- This part caps the fixed hollow post of a camera turntable. It keeps the turntable down and trips a switch at each end of its turn.
- Datum: the post's axis and end face, with a zero direction across it.
- Post: Ø16.75 at its end, with holes for two 2 mm tapping screws 5.5 mm from the axis, at ±90°. Its mould's gate leaves a mark of Ø1.7 on the end face, 7.2 mm from the axis in the zero direction. A harness with a 9 × 4 mm plug must pass through.
- Below: a wave washer, Ø17.2 to 24, pushes up with 19 N. Its upper face lies 0.6 mm below the post's end.
- Two lever switches ride on the turntable. Their levers are 3.2 mm wide, centred 0.8 mm above the post's end. At the hard stop each wants a contact nose of 2 mm radius, centred 14.5 mm from the axis and 138° to its own side of the turntable's zero direction.
- The turntable meets its hard stops at 120.1° each way from the middle.
- 20,000 a year, used dry.

One piece can hold the washer and work both switches, because neither the post nor the trip points move. Acetal suits the washer's rubbing and the levers' sliding, and moulding gives the cam shape for nothing extra.

The body is a disc of 24 mm, which covers the washer, and 3 mm thick. A recess 0.6 mm deep drops over the post's end, centres the disc and sets the washer's height.

At the hard stop the place where a switch wants its nose stands 138 − 120.1 = 17.9° from zero, so the two fingers point 17.9° to each side. Each ends in a round nose of 2 mm radius at 14.5 mm. A web joins the fingers, so the levers do not bend them.

The slot of 11 × 6 mm passes the plug with 1 mm all round. It runs along the zero direction, between the screws, and leaves 1.35 mm of material beside each hole.

The model, in CadQuery:

```python
"""Pan retainer. z = 0 is its underside, 0.6 mm below the post's end; the zero direction lies 55 degrees from +x toward +y."""

from math import asin, cos, degrees, radians, sin, tan
import cadquery as cq

PAN_TRAVEL = 115
DRAFT = 1
FINE_DRAFT = 0.5
LEAD_IN = 0.3
SLIP = 0.1
RUNNING = 0.2
CLEAR_D = 2.3
LEVER_LIFT = 16
LEVER_OPERATE = 9
NOSE_R = 2
PAN_FINGER_W = 3
PAN_NOSE_R, PAN_HINGE_R = 14.5, 25  # from the cam's axis to its nose's centre, and to the lever's hinge
PAN_OVERRUN = abs(degrees(asin(PAN_HINGE_R / PAN_NOSE_R * sin(radians(LEVER_LIFT - LEVER_OPERATE)))) - LEVER_LIFT + LEVER_OPERATE)
PAN_STOP = PAN_TRAVEL + PAN_OVERRUN
PAN_SWITCH_ANGLE = 42
POST_D = 17
POST_H = 14.3
POST_SCREW_R = 5.5
HARNESS_SLOT = (11, 6, 1.5)
POST_GATE_R, POST_GATE_D = 7.2, 1.7
POST_TOP_D = POST_D - 2 * POST_H * tan(radians(FINE_DRAFT))
RETAINER_D, RETAINER_H, RETAINER_RECESS = 24, 3, 0.6
PAN_LOBE_ANGLE = 55


def slope(height, angle=DRAFT):
    return height * tan(radians(angle))


def polar(radius, angle):
    return radius * cos(radians(angle)), radius * sin(radians(angle))


def taper(d, h, origin):
    """A drafted cored hole, d across at its start, running up by h (down if h is negative)."""
    direction = cq.Vector(0, 0, 1 if h > 0 else -1)
    return cq.Workplane(obj=cq.Solid.makeCone(d / 2, d / 2 - slope(abs(h)), abs(h), cq.Vector(*origin), direction))


def sector(radius, span, angle, height):
    return (
        cq.Workplane()
        .lineTo(*polar(radius, angle - span / 2))
        .threePointArc(polar(radius, angle), polar(radius, angle + span / 2))
        .close()
        .extrude(height)
    )


def finger(nose_r, width, angle, height):
    """A cam's radial finger, its shank narrower than its round nose."""
    return (
        cq.Workplane()
        .rect(nose_r, width, centered=(False, True))
        .extrude(height)
        .union(cq.Workplane().center(nose_r, 0).circle(NOSE_R).extrude(height))
        .rotate((0, 0, 0), (0, 0, 1), angle)
    )


POST_SCREWS = [polar(POST_SCREW_R, PAN_LOBE_ANGLE + side) for side in (-90, 90)]
POST_GATE = polar(POST_GATE_R, PAN_LOBE_ANGLE)

half = 180 - PAN_SWITCH_ANGLE - PAN_STOP
retainer = cq.Workplane().circle(RETAINER_D / 2).extrude(RETAINER_H)
for side in (-1, 1):
    retainer = retainer.union(finger(PAN_NOSE_R, PAN_FINGER_W, PAN_LOBE_ANGLE + side * half, RETAINER_H))
retainer = (
    retainer
    .union(sector(PAN_NOSE_R, 2 * half, PAN_LOBE_ANGLE, RETAINER_H))
    .cut(cq.Workplane().circle((POST_TOP_D + SLIP) / 2).extrude(RETAINER_RECESS))
    .cut(taper(POST_D, -RETAINER_RECESS, (0, 0, RETAINER_H)))
)

# the harness passes here with its plug
slot_length, slot_width, slot_r = HARNESS_SLOT
harness_slot = (
    cq.Workplane()
    .rect(slot_length, slot_width)
    .extrude(RETAINER_H)
    .edges("|Z")
    .fillet(slot_r)
    .rotate((0, 0, 0), (0, 0, 1), PAN_LOBE_ANGLE)
)
slot_zone = cq.selectors.BoxSelector(
    (-POST_GATE_R, -POST_GATE_R, 0), (POST_GATE_R, POST_GATE_R, RETAINER_H), boundingbox=True
)
retainer = retainer.cut(harness_slot).edges(slot_zone).edges("not |Z").chamfer(LEAD_IN)

# clears the gate's mark on the post
retainer = retainer.cut(taper(POST_GATE_D + 2 * RUNNING, LEAD_IN, (*POST_GATE, RETAINER_RECESS)))
retainer = retainer.cut(cq.Workplane().pushPoints(POST_SCREWS).circle(CLEAR_D / 2).extrude(RETAINER_H))

result = retainer
```
